Three gears in a row carry the tool's rotation across a robot's wrist. You design the first and last, which are identical; both sit on the ends of 12 mm shafts. Measure outwards from the shaft's bearing.

A circlip fills the first 1.1 mm. The shaft stays 12 mm thick to 2.5, is necked to 8, then has an involute spline to 20: module 0.4, 27 teeth, 20° pressure angle, profile shift 0.375, 11.9 mm over the tips. A 10 mm circlip follows, 16.2 mm across its lugs, and the shaft ends at 22.5. A fixed housing of 28 mm bore surrounds everything up to 11.

The middle gear has 28 teeth of module 1.5, 20° pressure angle, 42 mm away, from 12 to 26. All three run at equal speed, up to 2,400 rpm, in grease. The worst torque is 12.5 N m. We build 600 a year.

Equal speed at 42 mm centres means 28 teeth of module 1.5, 45 mm over the tips. The worst torque puts 12.5 / 0.021 = 595 N on a 12 mm face, about 95 MPa at the root, well within case-hardened 16MnCr5. Hobbing cuts the teeth, and lapping with the middle gear takes out the distortion of hardening.

The rim runs from 12 to 24, clear of the housing. A 26 mm hub reaches back inside the 28 mm bore to 1.1, against the circlip, and gives length for the spline.

The spline engages over 12 mm. With half its flanks bearing, the pressure is 21 MPa. It is broached before hardening and kept out of the hard case. The bore is relieved to 12.5 mm for its first 1.9 mm, where the shaft is still full size. At the outer end a 22 mm recess, 4 mm deep, takes the second circlip.

CAD program (build123d, mm):

```python
"""Side gear. z runs outwards along the shaft, and the bearing's face, from which the brief measures, is at z = 70."""

import math
from collections import namedtuple
from build123d import *

Seat = namedtuple("Seat", "axis d mouth floor at lead keep", defaults=[(0, 0), 0, 0])  # a machined round face or bore, its lead-in, and the spigot that it leaves
Groove = namedtuple("Groove", "axis bore cord face way at", defaults=[(0, 0)])  # for an O-ring in a flat face
Slot = namedtuple("Slot", "start end mouth floor")  # sunk along z, between the centres of its round ends
Turned = namedtuple("Turned", "start steps bores grooves recesses noses", defaults=[(), (), (), (0, 0)])  # steps and bores: (diameter, up to z); grooves outside, recesses inside: (diameter, from z, to z); noses: long lead-ins at its start, outside and inside
Spur = namedtuple("Spur", "module teeth start end")
Keyway = namedtuple("Keyway", "bore key start end")  # broached in a hub, towards +x
Spline = namedtuple("Spline", "start end")  # hobbed on a stem or broached in a hub; a tooth of the stem points to +x
Clip = namedtuple("Clip", "d thick groove slot lug back")  # DIN 471 and DIN 472


def ring(d, count, first=0, about=(0, 0), step=None):
    """Places on a bolt circle."""
    turns = [math.radians(first + k * (step or 360 / count)) for k in range(count)]
    return [(about[0] + d / 2 * math.cos(t), about[1] + d / 2 * math.sin(t)) for t in turns]


def polar(radius, angle, about=(0, 0)):
    return ring(2 * radius, 1, angle, about)[0]


LEAD = 0.5
SMALLEST_BORE = 10  # narrower holes are left as drilled
PITCH = {3: 0.5, 4: 0.7, 5: 0.8, 6: 1, 8: 1.25, 10: 1.5, 12: 1.75, 14: 2, 16: 2}
BACKLASH = 0.07
PRESSURE_ANGLE = 20
SPLINE_MODULE = 0.4
SPLINE_TEETH = 27
SPLINE_SHIFT = 0.375
SPLINE_D = 12
SPLINE_BORE = 10.6
CLIP_12 = Clip(12, 1, 11.5, 1.1, 3.3, 1.8)
KEY_SLOT_WIDTH = 6
SHAFT_CLIP = 70
STEM_SPLINE = Spline(78, 90)
HUB_SPLINE = STEM_SPLINE._replace(start=SHAFT_CLIP + 3)  # in every hub on such a stem
CARRIER_END = 81
SIDE_RIM = Spur(1.5, 28, CARRIER_END + 1, CARRIER_END + 13)
SIDE_GEAR_D = SIDE_RIM.module * (SIDE_RIM.teeth + 2)
SIDE_GEAR = Turned(SHAFT_CLIP + CLIP_12.slot, [(26, SIDE_RIM.start), (SIDE_GEAR_D, SIDE_RIM.end)], [(SPLINE_D + 0.5, HUB_SPLINE.start), (SPLINE_BORE, HUB_SPLINE.end), (22, SIDE_RIM.end)])
BOTTOM = (Align.CENTER, Align.CENTER, Align.MIN)


def point(axis, at, level):
    return Vector(*{"X": (level, *at), "Y": (at[0], level, at[1]), "Z": (*at, level)}[axis])


def station(axis, level, way=1, at=(0, 0), turn=0):
    """A place whose z runs along the axis (way -1: against it), and whose x is turned from the first cross axis towards the second."""
    return Plane(point(axis, at, level), x_dir=point(axis, polar(1, turn), 0), z_dir=point(axis, (0, 0), way)).location


def side(y):
    """The plane at y, with the piece's x and z as its own x and y; it looks towards -y."""
    return Plane.XZ.offset(-y)


def way_of(start, end):
    return 1 if end > start else -1


def barrel(axis, d, start, end, at=(0, 0), end_d=None, mode=Mode.ADD):
    """A cylinder along an axis, or a cone that ends at end_d."""
    with Locations(station(axis, start, way_of(start, end), at)):
        if end_d is None:
            return Cylinder(d / 2, abs(end - start), align=BOTTOM, mode=mode)
        return Cone(d / 2, end_d / 2, abs(end - start), align=BOTTOM, mode=mode)


def outline(corners, plane=Plane.XY):
    """A face through corners (u, v) or (u, v, radius)."""
    if sum(a[0] * b[1] - a[1] * b[0] for a, b in zip(corners, corners[1:] + corners[:1])) < 0:
        corners = corners[::-1]
    with BuildSketch(plane) as sketch:
        with BuildLine():
            Polyline(*[c[:2] for c in corners], close=True)
        make_face()
        for u, v, radius in [c for c in corners if len(c) > 2]:
            fillet(sketch.vertices().sort_by_distance((u, v, 0))[0], radius)
    return sketch.sketch.face()


def lathed(axis, profile, at=(0, 0), mode=Mode.ADD):
    """A body of revolution from its half section: (radius, level) or (radius, level, edge radius)."""
    radial, along = point(axis, (1, 0), 0), point(axis, (0, 0), 1)
    plane = Plane(point(axis, at, 0), x_dir=radial, z_dir=radial.cross(along))
    return revolve(outline(profile, plane), Axis(plane.origin, along), mode=mode)


def pitch_of(holes):
    return holes.pitch or PITCH[holes.d]


def groove_sizes(groove):
    """Middle diameter, width and depth: the ring is squeezed by a fifth."""
    return groove.bore + groove.cord, round(1.35 * groove.cord, 1), round(0.8 * groove.cord, 1)


def cutters(f):
    """What a seat, slot, O-ring groove, keyway, hub's spline or set of holes takes away. A blind thread has its tap drill 3 pitches deeper."""
    if isinstance(f, Slot):
        with BuildSketch(Plane.XY.offset(f.mouth)) as slot:
            SlotCenterPoint((Vector(f.start) + Vector(f.end)) / 2, f.end, KEY_SLOT_WIDTH)
        return [extrude(slot.sketch, f.floor - f.mouth, mode=Mode.PRIVATE)]
    if isinstance(f, Spline):
        return [prism(broach_outline(), "Z", f.start, f.end, mode=Mode.PRIVATE)]
    if isinstance(f, Keyway):
        return [prism(rectangle((0, f.bore / 2 + f.key.hub_depth), about(0, f.key.width)), "Z", f.start, f.end, mode=Mode.PRIVATE)]
    if isinstance(f, Groove):
        d, width, depth = groove_sizes(f)
        return [lathed(f.axis, rectangle(about(d / 2, width), (f.face, f.face + f.way * depth)), f.at, Mode.PRIVATE)]
    if isinstance(f, Seat):
        r, inner, sunk = f.d / 2, f.keep / 2, f.mouth + way_of(f.mouth, f.floor) * f.lead
        if f.keep:
            section = [(inner - f.lead, f.mouth), (r, f.mouth), (r, f.floor), (inner, f.floor)] + [(inner, sunk)] * bool(f.lead)
        else:
            section = [(r + f.lead, f.mouth), (0, f.mouth), (0, f.floor), (r, f.floor)] + [(r, sunk)] * bool(f.lead)
        return [lathed(f.axis, section, f.at, Mode.PRIVATE)]
    section = [(0, f.mouth), (f.d / 2, f.mouth), (f.d / 2, f.end)]
    if f.kind == "tapped":
        r, floor = (f.d - pitch_of(f)) / 2, f.end + 3 * pitch_of(f) * way_of(f.mouth, f.end)
        section += [(r, f.end), (r, floor)]
    hole = lathed(f.axis, section + [(0, section[-1][1])], mode=Mode.PRIVATE)
    return [hole.moved(Pos(point(f.axis, at, 0))) for at in f.at]


def machine(*features):
    if features:
        add([cutter for f in features for cutter in cutters(f)], mode=Mode.SUBTRACT)


def prism(corners, axis, start, end, draft=0, mode=Mode.ADD):
    """An outline across an axis, extruded from start to end."""
    plane = {"X": Plane.YZ.offset(start), "Y": side(start), "Z": Plane.XY.offset(start)}[axis]
    return extrude(outline(corners, plane), abs(end - start), dir=point(axis, (0, 0), way_of(start, end)), taper=draft, mode=mode)


def chamfered(steps, start, inside, nose=0):
    """The corners (radius, z) of stepped diameters, with a lead-in on each outer edge; nose is a longer one at the start."""
    beyond = 2 * max(d for d, _ in steps) if inside else 0
    sizes, corners, way = [beyond, *[d for d, _ in steps], beyond], [], -1 if inside else 1
    for k, (d, end) in enumerate(steps):
        for z, neighbour, into in ((start, sizes[k], 1), (end, sizes[k + 2], -1)):
            lead = nose if nose and not corners else min(LEAD, way * (d - neighbour) / 4)
            corners += [(d / 2 - way * lead, z), (d / 2, z + into * lead)][::into] if lead > 0 and d >= inside * SMALLEST_BORE else [(d / 2, z)]
        start = end
    return corners


def turned_profile(t):
    """Outside and bore of a turned piece, each from its start to its end."""
    return chamfered(t.steps, t.start, False, t.noses[0]), chamfered(t.bores or [(0, t.steps[-1][1])], t.start, True, t.noses[1])


def sink_groove(d, start, end):
    lathed("Z", [(d / 2, start), (d, start), (d, end), (d / 2, end)], mode=Mode.SUBTRACT)


def turn(t, profile=None):
    """Revolves a turned piece about z, and sinks its grooves."""
    outside, bore = profile or turned_profile(t)
    lathed("Z", outside + bore[::-1])
    for groove in t.grooves:
        sink_groove(*groove)
    for recess in t.recesses:
        barrel("Z", *recess, mode=Mode.SUBTRACT)


def half_gap(radius, pitch_radius, module, backlash):
    """Half the angle between two involute flanks, in radians."""
    involute = lambda angle: math.tan(angle) - angle
    base = pitch_radius * math.cos(math.radians(PRESSURE_ANGLE))
    return (math.pi * module / 2 + backlash) / (2 * pitch_radius) - involute(math.radians(PRESSURE_ANGLE)) + involute(math.acos(min(base / radius, 1)))


def hobbed(rim, backlash, root, tip):
    """Cuts the gaps between involute teeth, each flank through three of its points; a tooth points to +x."""
    pitch = rim.module * rim.teeth / 2
    start = max(root, pitch * math.cos(math.radians(PRESSURE_ANGLE)))
    radii = [start, start + 0.4 * (tip - start), tip]
    angles = [math.degrees(half_gap(r, pitch, rim.module, backlash)) for r in radii]
    with BuildSketch(mode=Mode.PRIVATE) as gap:
        with BuildLine():
            for s in (1, -1):
                ThreePointArc(*[polar(r, s * a) for r, a in zip(radii, angles)])
                if start > root:
                    Line(polar(root, s * angles[0]), polar(start, s * angles[0]))
            ThreePointArc(polar(root, angles[0]), (root, 0), polar(root, -angles[0]))
            Line(polar(radii[-1], angles[-1]), polar(radii[-1], -angles[-1]))
        make_face()
    cutter = extrude(gap.sketch, rim.end - rim.start, dir=(0, 0, 1), mode=Mode.PRIVATE)
    with Locations((0, 0, rim.start)), PolarLocations(0, rim.teeth, 180 / rim.teeth):
        add(cutter, mode=Mode.SUBTRACT)


def spur_teeth(rim):
    pitch = rim.module * rim.teeth / 2
    hobbed(rim, BACKLASH, pitch - 1.25 * rim.module, pitch + 1.1 * rim.module)


def spline_gain():
    """What the profile shift adds to the thickness of a stem's tooth."""
    return 2 * SPLINE_SHIFT * SPLINE_MODULE * math.tan(math.radians(PRESSURE_ANGLE))


def broach_outline():
    """The corners of a hub's spline: three points of each flank; its tips are left by the bore."""
    half_tooth = lambda r: 180 / SPLINE_TEETH - math.degrees(half_gap(r, SPLINE_MODULE * SPLINE_TEETH / 2, SPLINE_MODULE, -spline_gain()))
    flank = [(r, half_tooth(r)) for r in (SPLINE_BORE / 2 - 0.05, (SPLINE_BORE + SPLINE_D) / 4, SPLINE_D / 2)]
    return [polar(r, 360 * k / SPLINE_TEETH - way * angle) for k in range(SPLINE_TEETH) for way in (1, -1) for r, angle in flank[::way]]


def rectangle(u, v, radius=0):
    return [(a, b, radius)[: 3 if radius else 2] for a, b in ((u[0], v[0]), (u[1], v[0]), (u[1], v[1]), (u[0], v[1]))]


def about(centre, size):
    return centre - size / 2, centre + size / 2


def gear(t, rim, *features):
    """A turned blank with hobbed teeth."""
    with BuildPart() as piece:
        turn(t)
        machine(*features)
        spur_teeth(rim)
    return piece.part


result = gear(SIDE_GEAR, SIDE_RIM, HUB_SPLINE)
```
